This shaft joins a grinder's feed worm to the aluminium pressing screw that is cast around it. All positions are forward from the worm's shoulder.

The worm offers an 8 mm square, 10 mm long, then an 8 mm round pin ending at 18 mm. The casting covers the shaft from 0 to 84 mm; its core radius falls from 10.3 to 7.4 mm. Beyond it the shaft runs in a plastic bush with a 6.05 mm bore that closes to 5.95 mm once pressed into its seat, countersunk at its mouth at 85 mm and closed at 95.3 mm. The whole screw may float 1 mm forward. The casting's crest is turned true to the shaft's front end after casting.

It carries 6 N m at 200 rpm, in fruit juice, and must hold the screw in line, because the flight has only 0.4 mm of clearance. We build 100,000 a year.

Torque enters at one end and the bearing sits at the other, so one headed piece of stainless 304 does both. The rear is a 14 mm barrel with an 8.2 mm square socket, 10.5 mm deep. An 8.05 mm pilot continues to 20 mm and centres the pin with 0.05 mm of play.

The square's corners leave only 1.2 mm of steel, which the casting backs up. The knurl, which the model leaves out, is therefore rolled ahead of the square, over 11 mm. It passes 6,000 / 7 = 857 N into 484 mm² of aluminium, or 1.8 MPa.

The shank is 8 mm, with a cone at each change of diameter for heading. The journal is 5.8 mm and ends at 94 mm, so a 1 mm float still leaves 0.3 mm to the bush's floor. Its tip narrows to 3.4 mm to find the bore, and a 2 mm centre hole holds it for turning the crest.

CAD program (FreeCAD, mm):

```python
"""Auger shaft, along z: the worm's shoulder is at z = 10, and forward is toward -z."""

import FreeCAD as App
import Part
from FreeCAD import Vector
from math import radians, tan

TIP_X = -74
HUB_X = 10
SOCKET_D, SOCKET_L, SOCKET_FLOOR = 14, 20, 3
SQUARE, SQUARE_L, PILOT_D = 8.2, 10.5, 8.05
SHAFT_D, JOURNAL_D, JOURNAL_L, POINT_D, POINT_L, CENTRE_D = 8, 5.8, 10, 3.4, 1.5, 2


def shaft_profile():
    """From the centre hole in the pointed journal, along the outside, to the rim of the socket."""
    tip, floor, journal = TIP_X - JOURNAL_L, HUB_X - SOCKET_L - SOCKET_FLOOR, JOURNAL_D / 2
    return [(0, tip + CENTRE_D / 2 / tan(radians(30))), (CENTRE_D / 2, tip), (POINT_D / 2, tip), (journal, tip + POINT_L), (journal, TIP_X + 2),
            (SHAFT_D / 2, TIP_X + 4.5), (SHAFT_D / 2, floor - SOCKET_FLOOR), (SOCKET_D / 2, floor), (SOCKET_D / 2, HUB_X)]


def pilot_profile():
    return [(PILOT_D / 2, HUB_X), (PILOT_D / 2, HUB_X - SOCKET_L), (0, HUB_X - SOCKET_L - 1)]


points = [Vector(r, 0, z) for r, z in shaft_profile() + pilot_profile()]
profile = Part.Face(Part.makePolygon(points + points[:1]))
shaft = profile.revolve(Vector(0, 0, 0), Vector(0, 0, 1), 360)
square = Part.makeBox(SQUARE, SQUARE, SQUARE_L, Vector(-SQUARE / 2, -SQUARE / 2, HUB_X - SQUARE_L))

result = shaft.cut(square)
Part.show(result)
```
